Upper deck of a quadcopter, 500 a year. It carries a 280 g battery on top and a 46 g video unit below, at up to 9 g: 25 N and 4 N, both near y = -4.

Datum is midway between the motors (±84, ±75 mm), nose toward -y. The propellers are 127 mm across and turn near this deck's height. M3-tapped spacers stand at (±15.25, -83) and (±7.5, 62). One more at (0, -57.5) supports the deck, and its thread stays free for an action camera mount. The video unit's holders hang on M3 screws at (±11.5, -35) and (±11.5, 31.5). The battery lies over the screws, so nothing may stand proud. A 2 mm rubber pad is glued on under the battery, centred at y = -4.5, and its two triangular windows go on through the deck. A 20 mm strap goes round battery, deck and video unit.

Two upright 2 mm camera plates at x = ±11.1 have tabs 5 mm long and 1 mm high at y = -77. Each also has a prong that rises ahead of the deck to its upper face, from y = -91.8 forward. The camera between them tilts up 45 degrees. It must be light and mustn't conduct.

Between the spacers at y = -57.5 and 62 the 29 N load gives 855 N mm. In 2 mm phenolic laminate, with about 23 mm of width left beside windows and strap slots, that is 55 MPa, about half of what breaks it. It will flex by some millimetres, the price of a light insulating sheet.

The outline is 48 mm wide at the strap slots and narrower elsewhere. The nose clears the propellers by 2.1 mm and is notched 19 mm wide, so the camera can look up.

Screw holes are countersunk 1.2 mm deep for small 5.6 mm heads, which end flush under the battery. The free hole at y = -57.5 is countersunk too.

The plate is routed from above, then turned over for the tab grooves. These are blind, 1.2 mm deep for 1 mm tabs, with dog-bone corners, so 0.8 mm of sheet stays closed above them. Windows save weight.

The part in CadQuery (millimetres):

```python
"""Top plate."""

import math

import cadquery as cq

PLATE_T = 2
NOSE_POST, CENTRE_POST, TAIL_POST = (15.25, -83), (0, -57.5), (7.5, 62)
M3_CLEAR = 3.2
M2_CLEAR = 2.2
SUNK_HEAD = 5.6
CORNER_R = 1.2  # least inside radius of the routed plates' outlines and windows
TOP_NOSE_Y = -91.5
TOP_OUTLINE = [(9.5, -82, 9), (9.5, TOP_NOSE_Y, 0), (15, TOP_NOSE_Y, 5), (20, -82, 5), (14.5, -76.5, 3), (14.5, -61, 100), (17, -25, 3),
               (24, -17.5, 2), (24, 10, 2), (18, 15.5, 3), (13.5, 45, 100), (12, 64, 1.5), (5.5, 68.5, 1.5), (4, 63, 4), (4, 58, 3.5)]
CHEVRON_WINDOW = [(0, -72, 4), (8, -68, CORNER_R), (8, -57.5, CORNER_R), (0, -62.5, 3)]
TAIL_WINDOW = [(0, 21.5, 6), (6, 24, 1.5), (4, 55, CORNER_R), (0, 53, 3)]
EYE_WINDOW = [(x, y, CORNER_R) for x, y in ((1, -78), (6.5, -82), (7.5, -74.5))]
LONG_WINDOW = [(x, y, CORNER_R) for x, y in ((2, -50), (5.5, -52), (5.5, -29.5), (2, -27.5))]
STRAP_SLOT_AT, STRAP_SLOT = (20, -3.75), (28.5, 3.8)  # for a 20 mm battery strap
TIE_HOLE_AT = (7, 54)
PAD_Y = -4.5
PAD_WINDOW = [(x, y, 1.5) for x, y in ((3, 0), (12, -10), (12, 10))]
CAMERA_GAP = 20.2  # for a 20 mm camera
CAMERA_X = (CAMERA_GAP + PLATE_T) / 2
UPPER_TAB = (-77, 5)
TAB_PLAY, DOG_BONE_R, GROOVE_DEPTH = 0.05, 0.8, 1.2  # the slots are cut to the measured sheet
CRADLE_Y = -1.75
CRADLE_SCREW = (11.5, 33.25)
SIDES = (-1, 1)


def pair(x, y):
    return [(-x, y), (x, y)]


CORNER_POSTS = pair(*NOSE_POST) + pair(*TAIL_POST)
CRADLE_SCREWS = [at for end in SIDES for at in pair(CRADLE_SCREW[0], CRADLE_Y + end * CRADLE_SCREW[1])]
GOLD_SCREWS = CORNER_POSTS + CRADLE_SCREWS


def rounded(corners):
    """A plate through corners (x, y, radius)."""
    points = [cq.Vector(x, y) for x, y, _ in corners]
    outline = cq.Workplane("XY")
    for i, (x, y, r) in enumerate(corners):
        corner = points[i]
        back = (points[i - 1] - corner).normalized()
        ahead = (points[(i + 1) % len(points)] - corner).normalized()
        half_angle = back.getAngle(ahead) / 2
        setback = r / math.tan(half_angle)
        start = (corner + back * setback).toTuple()[:2]
        outline = outline.lineTo(*start) if i else outline.moveTo(*start)
        if r:
            middle = corner + (back + ahead).normalized() * (r / math.sin(half_angle) - r)
            end = corner + ahead * setback
            outline = outline.threePointArc(middle.toTuple()[:2], end.toTuple()[:2])
    return outline.close().extrude(PLATE_T)


def whole(half):
    """The corners of an outline that is symmetric about x = 0."""
    return half + [(-x, y, r) for x, y, r in reversed(half) if x]


def both_sides(corners):
    """A window and its mirror image."""
    return rounded(corners).mirror("YZ", union=True)


def tab_slot(length):
    """Square-ended slot for a camera plate's tab, with a dog-bone relief at each corner."""
    x, y = (PLATE_T + TAB_PLAY) / 2, (length + TAB_PLAY) / 2
    r = DOG_BONE_R
    return (
        cq.Workplane("XY")
        .moveTo(-x, y)
        .lineTo(x, y)
        .threePointArc((x + r, y - r), (x, y - 2 * r))
        .lineTo(x, -y + 2 * r)
        .threePointArc((x + r, -y + r), (x, -y))
        .lineTo(-x, -y)
        .threePointArc((-x - r, -y + r), (-x, -y + 2 * r))
        .lineTo(-x, y - 2 * r)
        .threePointArc((-x - r, y - r), (-x, y))
        .close()
        .extrude(GROOVE_DEPTH)
    )


plate = (
    rounded(whole(TOP_OUTLINE))
    .cut(rounded(whole(CHEVRON_WINDOW)))
    .cut(rounded(whole(TAIL_WINDOW)))
    .cut(both_sides(EYE_WINDOW))
    .cut(both_sides(LONG_WINDOW))
    .cut(both_sides(PAD_WINDOW).translate((0, PAD_Y, 0)))
    .cut(cq.Workplane("XY").pushPoints(pair(*STRAP_SLOT_AT)).slot2D(*STRAP_SLOT, 90).extrude(PLATE_T))
)

tab_y, tab_length = UPPER_TAB
for x, y in pair(CAMERA_X, tab_y):
    plate = plate.cut(tab_slot(tab_length).translate((x, y, 0)))

plate = (
    plate.faces(">Z").workplane(origin=(0, 0, PLATE_T))
    .pushPoints(pair(*TIE_HOLE_AT))
    .hole(M2_CLEAR)
)
# The centre countersink is left free for an action camera mount.
plate = (
    plate.faces(">Z").workplane(origin=(0, 0, PLATE_T))
    .pushPoints(GOLD_SCREWS + [CENTRE_POST])
    .cskHole(M3_CLEAR, SUNK_HEAD, 90)
)

result = plate
```
